A glass lifter's nose hood covers the traction motor and the front of the battery bay. This is its left side, in the plane 298 mm from the centreline. We need 200 a year and have no dies for them.

Positions (x, z), from the floor under the front axle, x to the rear:

- Top edge: welded to a rolled sheet whose lower edge falls in a curve from (520, 572) through (140, 503) to (-198, 304).
- Front edge: welded to a flat front sheet at x = -198.
- Rear edge: x = 520, next to a removable door.
- Held to the frame by M6 screws at (503; 180, 300, 430).
- A 375 mm tyre, centred at (0, 187.5), turns through this plane; keep 6 mm clear.
- Below, a cross tube's top is at z = 149; keep 5 mm clear.
- At least 15 cm² of vents, shedding rain.

Besides itself, the panel carries only its share of the hood's top and front sheets, less than 5 kg, so 2 mm DC01 is enough; it also forms and welds easily. It is punched on a turret press, whose standard tools make the outline, holes and louvres without a die for this part.

The top follows the rolled sheet's edge in two arcs. The wheel arch has a 200 mm radius and is centred 4 mm behind the axle, which leaves more than 8 mm round the tyre. The lower edge at z = 157 clears the cross tube by 8.

Twelve louvres in two columns are pressed 6 mm outward and open downward, so that rain runs over them. Each leaves a gap 4 high and about 40 long: 12 × 1.6 = 19 cm². They stand behind the arch, at x = 289 and 429, where the sheet is tall.

Three 6.6 mm holes take the M6 screws along the rear edge.

CAD program (CadQuery, mm):

```python
"""Left hood side."""

from math import acos, cos, degrees, radians, sin, sqrt, tan
import cadquery as cq

SHEET = 2
CLEAR = {3: 3.2, 4: 4.5, 5: 5.5, 6: 6.6, 8: 9, 10: 11, 12: 13.5, 16: 17.5}
FRONT_TYRE = 375
AXLE_Z = FRONT_TYRE / 2
NOSE_X = -198
HOOD_Y = 300
HOOD_TOP = 602
HOOD_R = 1150
HOOD_SEAM_X = 520
CROWN_Y, SHOULDER_ANGLE = 222, 20
HOOD_BOTTOM = 157
ARCH_X, ARCH_R, ARCH_FRONT_Z = 4, 200, 240
LOUVRE_W, LOUVRE_H, LOUVRE_Z, LOUVRE_PITCH, LOUVRE_ROWS = 14, 6, 278, 25, 6
NOSE_LOUVRES = (48, (289, 429))
NOSE_SCREWS = [(503, z) for z in (180, 300, 430)]


def polar(r, angle):
    return r * cos(radians(angle)), r * sin(radians(angle))


HOOD_INNER_R, HOOD_INNER_Y, HOOD_AXIS_Z = HOOD_R - SHEET, HOOD_Y - SHEET, HOOD_TOP - HOOD_R
HOOD_SWEEP = degrees(acos(sqrt(1 - ((HOOD_SEAM_X - NOSE_X) / HOOD_INNER_R) ** 2)))


def crease(angle):
    """Where crown and shoulder meet inside, so many degrees ahead of the seam."""
    up, ahead = polar(HOOD_INNER_R, angle)
    return HOOD_SEAM_X - ahead, CROWN_Y - (HOOD_INNER_R - up) * tan(radians(SHOULDER_ANGLE / 2)), HOOD_AXIS_Z + up


def eaves(angle):
    """Where shoulder and side meet inside, seen from the side."""
    x, y, z = crease(angle)
    return x, z - (HOOD_INNER_Y - y) * tan(radians(SHOULDER_ANGLE))


def louvre_places(columns):
    return [(x, LOUVRE_Z + k * LOUVRE_PITCH) for x in columns for k in range(LOUVRE_ROWS)]


def louvres(body, length, columns):
    """Pressed outward from a sheet that lies on the XZ plane, and open below."""
    a, b, h = length / 2, LOUVRE_W / 2, LOUVRE_H
    roof = cq.Workplane("YZ").polyline([(-b, 0), (b, 0), (-b, h)]).close().extrude(a, both=True)
    hips = cq.Workplane("XZ").polyline([(-a, 0), (a, 0), (a - h, h), (-a + h, h)]).close().extrude(b, both=True)
    form = roof.intersect(hips).solids().val()
    hollows = (
        cq.Workplane("XZ")
        .pushPoints(louvre_places(columns))
        .eachpoint(lambda loc: form.moved(loc), useLocalCoordinates=True)
    )
    return body.union(hollows.translate((0, -SHEET, 0))).cut(hollows)


def hood_side_outline():
    arch = lambda z, s: (ARCH_X + s * sqrt(ARCH_R**2 - (z - AXLE_Z) ** 2), z)
    start = arch(HOOD_BOTTOM, 1)
    return (
        cq.Workplane("XZ")
        .moveTo(*start)
        .lineTo(HOOD_SEAM_X, HOOD_BOTTOM)
        .lineTo(*eaves(0))
        .threePointArc(eaves(HOOD_SWEEP / 4), eaves(HOOD_SWEEP / 2))
        .threePointArc(eaves(HOOD_SWEEP * 3 / 4), eaves(HOOD_SWEEP))
        .lineTo(NOSE_X, ARCH_FRONT_Z + 20)
        .lineTo(*arch(ARCH_FRONT_Z + 20, -1))
        .threePointArc((ARCH_X, AXLE_Z + ARCH_R), start)
        .close()
    )


side = (
    hood_side_outline()
    .pushPoints(NOSE_SCREWS)
    .circle(CLEAR[6] / 2)
    .extrude(SHEET)
)

result = louvres(side, *NOSE_LOUVRES)
```
